We need something to keep a 20 kg battery from lifting or rattling in a barn robot's belly tray. The battery's top is flat, 190 mm across. A steel strap 30 mm wide crosses it; between its bends the strap's underside is flat for 190 mm, and once screwed down it lies 3.2 mm above the battery. The part fills that gap. It has to stay with the strap when the strap comes off for a battery change.

The robot drives at 0.3 m/s over floor joints, in damp air with ammonia, from frost to summer heat. The battery case is plastic and mustn't be scratched. Two per robot, 600 a year.

The gap is fixed at 3.2 mm, but battery and strap both vary a little, so a hard packer would be either loose or crushing. A pad of soft closed-cell EPDM sponge, 4 mm thick, is squeezed by up to 0.8 mm, a fifth of its thickness, and stays pressed as the parts vary. EPDM stands up to damp, ammonia and frost, and it doesn't mark the case.

The pad is as wide as the strap, 30 mm, so nothing sticks out to catch. It is 180 mm long, which keeps it 5 mm short of the strap's bends and of the battery's edges at each end. It is a plain rectangle, laser-cut from sheet and used as cut, with no tool to pay for. It has no holes: it is glued to the strap and comes away with it. Solid rubber won't do: even at 40 Shore A and with both faces free to slide, a squeeze of a fifth takes about 0.38 MPa, which is 2 kN on 30 x 180 mm. Glued to the strap, so thin a pad can't spread freely and takes several times that, and the 3 mm thick strap would bow long before even the 2 kN. Soft sponge takes about 0.03 MPa, or 160 N, and the strap then gives by a few tenths of a millimetre. The sponge's hardness still has to be chosen on a fitted strap, so that the strap doesn't bow further.

CAD program (CadQuery, mm):

```python
"""Battery pad."""

import cadquery as cq

BATTERY = (332, 190, 215)
STRAP = (30, 3, 25)
PAD_FREE = 4
STRAP_HALF = BATTERY[1] / 2 + 3

result = cq.Workplane("XY").box(
    STRAP[0], 2 * (STRAP_HALF - 8), PAD_FREE, centered=(True, True, False)
)
```
